- Closes a three-bladed drone propeller on the side away from its motor and supports the outer ends of its blade bolts. That side is called the top here, though four of the six rotors hang under their arms with it facing down.
- Three M3 bolts at 17 mm from the rotor's axis, 120° apart. Each clamps this part onto a 5 mm diameter spacer; a 10 mm wave washer round the spacer also presses on its underside.
- Blade pull is about 500 N per bolt at 5,600 rpm, shared with a thicker plate below.
- Two motor screws sit under it with heads reaching 8.75 mm from the axis. A key must get to them, and the screws must come out, with the blades still fitted.
- Outdoors in rain. Six per aircraft, 1,200 a year.

Access decides the shape. A 20 mm hole in the middle clears the motor screws' heads by 1.25 mm, so the depot can take off a complete propeller with two screws and leave its blades together.

What remains is a three-cornered ring, rounded to 6.5 mm about each bolt, which also covers the 10 mm washers. At its narrowest it is 5 mm wide. With half the pull, 250 N per bolt, each side of the ring carries about 250 / 1.73 = 144 N. In 1.5 mm sheet that is 144 / 7.5 = 19 MPa. Each side also runs 4 mm outside the line between its bolts, and the bending adds up to 144 × 4 / 6.25 = 92 MPa. Together that is under a quarter of 7075's yield.

The bolt holes are 3.2 mm, and nothing here is threaded or fitted, so laser cutting finishes the form. Tumbling and anodising follow.

The part in CadQuery (millimetres):

```python
"""Clamp plate."""

import cadquery as cq

SHEET = 1.5
BLADE_PIVOT = 17
HUB_LOBE = 6.5

result = (
    cq.Workplane("XY")
    .polygon(3, 2 * BLADE_PIVOT)
    .offset2D(HUB_LOBE)
    .extrude(SHEET)
    .faces(">Z")
    .workplane(origin=(0, 0, 0))
    .hole(20)
    .polarArray(BLADE_PIVOT, 0, 360, 3)
    .hole(3.2)
)
```
